We need the cross member over a cabinet's cable compartment. It closes the front above a lift-off cover and guides an interlock block. Take x from the cabinet's left side, y back from the door faces, z up from the floor. Above is a steel shelf, underside z 753; the side posts end at x 28 and 392. The cover's rear edge lies at y 70, its top at z 724. At x 210 the block, 12 wide and z 719 to 744.5, slides 14 forward. Its heel reaches z 750.7, from y 74 at full travel to y 106 at rest. Slid out, it takes 1.8 kN downward at y 59.5 and mustn't tip. Its leaf spring sits behind your front at x 32 to 56. A 34 mm grommet hangs 3 below the shelf at x 386, y 98. Indoors, 1200 a year.

The block decides this part: it has to slide freely, yet stand on something solid when a lever is forced. An angle of 2 mm galvanised sheet does both. It is punched and folded, 360 long, which leaves 2 to each post.

The front flange runs from z 700 to 753, so it laps 24 behind the cover's top edge. Its slot is 15 × 26.3, with 1.5 beside the block and 0.3 under it. The load hangs 11.5 before the slot's sill, and the heel holds about 20 behind it, so the heel pushes up with 1.8 × 11.5/20 = 1 kN. The sill then carries 2.8 kN on 12 × 2 mm, about 120 MPa.

The top flange reaches back to y 108, over the heel in every position. It lies flat under the shelf, which backs it against that push and is where it is spot-welded. Its rear corners are notched from x 58 and x 362 outward; the right notch clears the grommet by 3.

CAD program (build123d, mm):

```python
"""Lintel."""

from math import radians, sin, tan
from build123d import *

WIDTH = 420
MID = WIDTH / 2
SHEET = 2
LOW_FACE = 70
STEP_Z = 753
POST = 28
COVER_Z = (76, 724)
COVER_BOLT_Z = COVER_Z[1] + 1
COVER_BOLT_LIFT = 20
LEAF_Z = (719, COVER_BOLT_Z + COVER_BOLT_LIFT - 0.5)
BLOCK_WIDE, BLOCK_LONG = 12, 36  # the interlock block on the leaf


def rect(u0, u1, v0, v1, radius=0):
    return window((abs(u1 - u0), abs(v1 - v0)), ((u0 + u1) / 2, (v0 + v1) / 2), radius=radius)


def window(size, *centres, radius=0):
    with BuildSketch() as sketch:
        with Locations(*(centres or [(0, 0)])):
            RectangleRounded(*size, radius) if radius else Rectangle(*size)
    return sketch.sketch


def outline(*corners):
    """A polygon; a corner (u, v, radius) is rounded."""
    points, path = [Vector(*c[:2]) for c in corners], []
    for k, corner in enumerate(corners):
        here = points[k]
        if len(corner) == 2:
            path.append((here, None, here))
            continue
        a, b = (points[k - 1] - here).normalized(), (points[(k + 1) % len(points)] - here).normalized()
        half = radians(a.get_angle(b)) / 2
        run = corner[2] / tan(half)
        path.append((here + a * run, here + (a + b).normalized() * (corner[2] / sin(half) - corner[2]), here + b * run))
    with BuildSketch() as sketch:
        with BuildLine():
            for k, (start, middle, end) in enumerate(path):
                if (start - path[k - 1][2]).length > 1e-6:
                    Line(path[k - 1][2], start)
                if middle is not None:
                    ThreePointArc(start, middle, end)
        make_face()
    return sketch.sketch


def strip(thick, *line, radius=None):
    """The section of a sheet folded along its middle line; the inside radius is one thickness if none is given."""
    points, radius = [Vector(*p) for p in line], radius or thick
    ways = [(b - a).normalized() for a, b in zip(points, points[1:])]
    sides = {1: [], -1: []}
    for k, point in enumerate(points):
        a, b = ways[max(k - 1, 0)], ways[min(k, len(ways) - 1)]
        turn, mitre = a.cross(b).Z, Vector(-(a + b).Y, (a + b).X) / (1 + a.dot(b))
        for side, corners in sides.items():
            p = point + mitre * (side * thick / 2)
            corners.append((p.X, p.Y) if abs(turn) < 1e-6 else (p.X, p.Y, radius if turn * side > 0 else radius + thick))
    return outline(*sides[-1], *sides[1][::-1])


def pad(sketch, axis, start, end, mode=Mode.ADD):
    """Extrudes a sketch along an axis. Its u and v are y, z along x; x, z along y; x, y along z."""
    low = min(start, end)
    plane = {"x": Plane.YZ.offset(low), "y": Plane.XZ.offset(-low), "z": Plane.XY.offset(low)}[axis]
    extrude(plane * sketch, abs(end - start), dir=[float(axis == a) for a in "xyz"], mode=mode)


def cut(sketch, axis, start, end):
    pad(sketch, axis, start, end, Mode.SUBTRACT)


def both(x, width=WIDTH):
    return x, width - x


y, z = LOW_FACE + SHEET / 2, STEP_Z - SHEET / 2
with BuildPart() as lintel:
    pad(strip(SHEET, (y, 700), (y, z), (LOW_FACE + BLOCK_LONG + 2, z)), "x", *both(POST + 2))
    cut(window((60, 40), *[(x, y + 27) for x in both(POST)]), "z", STEP_Z - SHEET, STEP_Z)  # room for the grommet
    cut(rect(*both(MID - BLOCK_WIDE / 2 - 1.5), LEAF_Z[0] - 0.3, LEAF_Z[1] + 0.5), "y", LOW_FACE, LOW_FACE + SHEET)  # for the interlock block

result = lintel.part
```
